On top of a stacker's lifting ram sits a block that carries two chain sheaves, one on each side. Design that block. The datum is the centre of the rod's flat top end.

- Rod: 49.95 mm in diameter, with a 1 mm chamfer round its top end, pushing up with 33.9 kN. Fully in, it still stands 30 mm out of its cylinder, which is wider than the rod.
- Sheave axle: 49.95 mm in diameter, level, crossing the rod's axis 60 mm above the datum. It must neither turn nor shift.
- Sheaves: centred 70 mm to either side, 36 mm wide, 132 mm over their flanges. Each loads the axle with half the force.
- The chains' outer edge runs 70 mm from the axle's axis. A sheet guard, with two 6.6 mm holes 60 mm apart along the axle, must be held clear above them.
- The chains hang 62.5 mm ahead of and behind the axle and must pass freely.
- The block must come off the rod for a seal change.
- 200 a year, indoors.

This is a compression block with two bores, so it is sawn from S355 bar: 76.2 x 95.25 mm in section and 156 mm high.

The rod enters a socket 50 mm wide and 20 deep and bears on its floor inside a 1 mm chamfer: 33,900 / 1,806 mm² = 19 MPa. With the rod fully in, the block stays 10 mm above the cylinder. The axle lies in a 50 mm cross bore, with 35 mm of solid steel between the two. Over the block's 95.25 mm the axle presses only 7 MPa. That width leaves 4.4 mm to each sheave and keeps the axle's overhang short.

Front to back, 38 mm from the axis stays well inside the chains. The top stands 76 mm above the axle's axis, so a guard laid on it clears the chain by 6 mm; two M6 holes hold it. One M8 set screw locks the rod and one the axle, both from the same face, and slackening them frees the block.

The part in CadQuery (millimetres):

```python
"""Crosshead. The origin is in the middle of its underside, 20 mm below the brief's datum; z points up and the axle runs along y."""

import cadquery as cq

PITCH = {3: 0.5, 4: 0.7, 5: 0.8, 6: 1, 8: 1.25, 10: 1.5, 12: 1.75, 16: 2}
ROD_D = 50
CROSSHEAD, SOCKET_DEPTH, AXLE_UP = (76.2, 95.25, 156), 20, 80
CHAIN_GUARD_SCREWS = (0, 60)


def tap(d, depth):
    """A blind tapped hole to cut, drilled three pitches deeper; it runs down from the origin."""
    pitch = PITCH[d]
    core, end = round(d - pitch + 0.01, 1), depth + 3 * pitch
    return (
        cq.Workplane("XZ")
        .polyline([
            (0, 0),
            (d / 2, 0),
            (d / 2, -depth),
            (core / 2, -depth),
            (core / 2, -end),
            (0, -end - 0.3 * core),
        ])
        .close()
        .revolve(360, (0, 0), (0, 1))
    )


SET_SCREW_PLACES = [(0, z) for z in (SOCKET_DEPTH / 2, AXLE_UP)]


def make_crosshead():
    body = cq.Workplane("XY").box(*CROSSHEAD, centered=(True, True, False))
    socket = cq.Workplane("XY").circle(ROD_D / 2).extrude(SOCKET_DEPTH)
    axle = (
        cq.Workplane("XZ", origin=(0, 0, AXLE_UP))
        .circle(ROD_D / 2)
        .extrude(CROSSHEAD[1], both=True)
    )
    set_screws = (
        cq.Workplane("YZ", origin=(CROSSHEAD[0] / 2, 0, 0))
        .pushPoints(SET_SCREW_PLACES)
        .circle(8 / 2)
        .extrude(-((CROSSHEAD[0] - ROD_D) / 2 + 2))
    )
    body = body.cut(socket).cut(axle).cut(set_screws)
    for side in (-1, 1):
        body = body.cut(tap(6, 12).translate((0, side * CHAIN_GUARD_SCREWS[1] / 2, CROSSHEAD[2])))
    return body


result = make_crosshead()
```
